- Carries the front rotor bearing of a robot joint and closes the reducer's grease room, so that rotor and reducer can be fitted as one unit.
- Datum: the end face of the reducer's fixed gear ring; plus points toward the motor.
- Gear ring: 112 mm outside, stepped to 108.96 mm for the last 2 mm; six M4 threads on a 100 mm circle.
- Shaft seal 40 x 50 x 5 mm, from 0.5 to 5.5 mm.
- Bearing 40 x 52 x 7 mm, from 7.5 to 14.5 mm. It takes about 300 N of thrust either way.
- Room: housing bore 112 mm up to 4.5 mm, which this part must not touch. Beyond 15.5 mm the motor's winding leaves 65 mm across; at 18.5 mm the rotor shaft's collar begins.
- Two per robot, 200 a year.

The bearing must run true to the gear, so the flange takes its centre from the gear ring and not from the housing. A skirt of 109 mm bore, 1.5 mm long, fits over the ring's step. The rim is 111.6 mm across and 4 mm thick above the datum, which leaves 0.2 mm round it and 0.5 mm behind it in the housing.

The seal's 50 mm bore and the bearing's 51.98 mm seat are turned in line. The step between them stops the bearing one way; a snap ring in a groove 1.6 mm wide and 53.2 mm across stops it the other. At 300 N the groove's wall bears only about 3 MPa.

The hub is 58 mm across and ends at 17.3 mm, inside the winding and short of the shaft's collar. Six countersunk M4 holes keep the screw heads flush. Flange sealant goes between this part's face and the gear ring's, since bare metal on metal would let the grease creep out.

I turn it from 6061-T6 bar, which is light and strong enough here, and drill it in a jig.

The part in FreeCAD (millimetres):

```python
"""Large front flange. z = 0 is the housing's end face; the brief's datum, the gear ring's end face, lies at z = 26, and plus points the same way."""

import math
import FreeCAD as App
import Part
from FreeCAD import Vector

CLEARANCE = {3: 3.4, 4: 4.5, 5: 5.5, 6: 6.6, 8: 9, 10: 11, 12: 13.5}
SUNK_HEAD = 2.24  # ISO 10642, times the thread
SUNK_BY = 0.2  # countersunk heads lie this far below the face
SEAT_TIGHT = 0.02
LEAD_IN = 0.5
BEARING_W = 7
FRONT_LIP = 4  # the front flange's rim, screwed to the circular spline
FRONT_CLEAR = (0.2, 0.5)  # round that rim and behind it: only the reducer's flange bears on the housing
SKIRT = (1.5, 1.5)  # it centres the front flange on a step of the circular spline: the step's depth, and the skirt's length
SNAP_PLAY, SNAP_LAND = 0.1, 1.2  # of a snap ring in its groove, and the metal behind the groove
SNAP_GROOVE = (0.6, 0.5)  # deep, in a bore and on a shaft
EDGE = 0.3  # chamfers

# z runs from the housing's end face toward the cap; the output lies below 0.
# strain wave reducer with its crossed roller bearing
case_d = 112
case_l = 26
front_bolts = (100, 6, 4, 12)  # circle, count, thread, length
# motor
gap_d = 63
# shafts
bearing_d = 52
snap = (1.5, 2.3)  # rings that hold the front bearing: thickness, width
seal = (50, 5)  # outside, width

seat_d = bearing_d - SEAT_TIGHT
step_d = case_d - 2 * SKIRT[0]
front_z = case_l + seal[1] + 1 + snap[0]
groove_w = snap[0] + SNAP_PLAY
bore_groove = (bearing_d + 2 * SNAP_GROOVE[0], front_z + BEARING_W)  # its floor's diameter, and its lower wall


def broken(corners):
    """An outline (r, z) in which each corner with a third number is chamfered by that much."""
    points = []
    for before, corner, after in zip(corners[-1:] + corners[:-1], corners, corners[1:] + corners[:1]):
        if len(corner) == 2:
            points.append(corner)
            continue
        for other in (before, after):
            share = corner[2] / math.hypot(other[0] - corner[0], other[1] - corner[1])
            points.append((corner[0] + share * (other[0] - corner[0]), corner[1] + share * (other[1] - corner[1])))
    return points


def outline(corners):
    points = [Vector(r, 0, z) for r, z in broken(corners)]
    return Part.Face(Part.makePolygon(points + points[:1]))


def circle_of(d, count, z):
    """Places on a bolt circle, half a step off the x axis."""
    angles = [2 * math.pi * (k + 0.5) / count for k in range(count)]
    return [Vector(d / 2 * math.cos(a), d / 2 * math.sin(a), z) for a in angles]


def countersink(place, m, depth):
    hole = Part.makeCylinder(CLEARANCE[m] / 2, depth + 0.4, place - Vector(0, 0, depth + 0.2))
    top = SUNK_HEAD * m / 2 + SUNK_BY + 0.2
    height = top - m / 2
    return hole.fuse(Part.makeCone(m / 2, top, height, place + Vector(0, 0, 0.2 - height)))


def front_flange_profile():
    rim, hub, top = case_d / 2 - FRONT_CLEAR[0], min(bearing_d / 2 + 3, gap_d / 2 + 0.7), bore_groove[1] + groove_w + SNAP_LAND
    skirt, low = step_d / 2, case_l - SKIRT[1]
    return [(seal[0] / 2, case_l, LEAD_IN), (skirt, case_l), (skirt, low, EDGE), (rim, low), (rim, case_l + FRONT_LIP, EDGE), (hub, case_l + FRONT_LIP), (hub, top, EDGE),
            (seat_d / 2, top, EDGE), (seat_d / 2, front_z), (seal[0] / 2, front_z)]


d, z = bore_groove
piece = outline(front_flange_profile()).revolve(Vector(0, 0, 0), Vector(0, 0, 1), 360)
piece = piece.cut(Part.makeCylinder(d / 2, groove_w, Vector(0, 0, z)))
for place in circle_of(*front_bolts[:2], case_l + FRONT_LIP):
    piece = piece.cut(countersink(place, front_bolts[2], FRONT_LIP))

result = piece
Part.show(result)
```
